- A set-down surface in front of a test nest, where an operator may rest a board's edge or a small plug. Nothing metallic may touch a board that lies flat there.
- It lies on a flat aluminium plate, 6 thick. Datum: the strip's middle on that plate, mm.
- The plate has M3 threads at 16 left and right.
- Flush under the middle is the head of an M4 screw that holds the plate. It should be covered.
- The plate's outer side edge is 24 away. Grooves across the plate begin 19 in front and 25 behind.
- The top may be at most 12 over the plate.
- Load: a 1 kg board, or a leaning hand.
- Static-safe area; two per fixture, 20 a year.

Non-metallic points to acetal, milled from plate. For the static-safe area it has to be ordered in an antistatic grade. The strip is 48 by 36 mm, so it ends flush with the plate's side and stays 1 mm short of the front groove. It covers the M4 head in the middle.

It is 4 mm thick. A trough 20 mm wide and 1 mm deep runs the full length and leaves a land 8 mm wide along each side. The two countersunk M3 screws sit in the trough's floor, so their heads are 1 mm below anything flat that rests on the lands. The trough also stops a small plug from rolling off to the front or rear. Its ends are open, so nothing stops a plug that rolls along it to the side.

Under the trough there are still 3 mm for the countersinks. An M3 × 8 screw then reaches 5 mm into the 6 mm plate.

The model, in CadQuery:

```python
"""Middle strip."""

import cadquery as cq

CLEAR = {3: 3.4, 4: 4.5, 5: 5.5, 6: 6.6}
SINK = 2.24  # ISO 10642 head, in thread diameters


def pair(x, y, middle=0):
    """Two points, left and right of a middle line."""
    return [(middle - x, y), (middle + x, y)]


STRIP_L = 48
STRIP_T = 4
STRIP_FIXINGS = pair(16, 0)
STRIP_ROWS = {"front": (25, 12), "middle": (64, 36), "rear": (112, 20)}  # y, width
TROUGH_W, TROUGH_DEPTH = 20, 1


def level(z):
    return cq.Workplane("XY", origin=(0, 0, z))


def countersunk(body, plane, points, d):
    return (
        body.copyWorkplane(plane)
        .pushPoints(points)
        .cskHole(CLEAR[d], SINK * d, 90)
    )


row = "middle"
trough = TROUGH_DEPTH

strip = cq.Workplane("XY").rect(STRIP_L, STRIP_ROWS[row][1]).extrude(STRIP_T)
if trough:
    strip = strip.cut(level(STRIP_T).rect(STRIP_L, TROUGH_W).extrude(-trough))
strip = countersunk(strip, level(STRIP_T - trough), STRIP_FIXINGS, 3)

result = strip
```
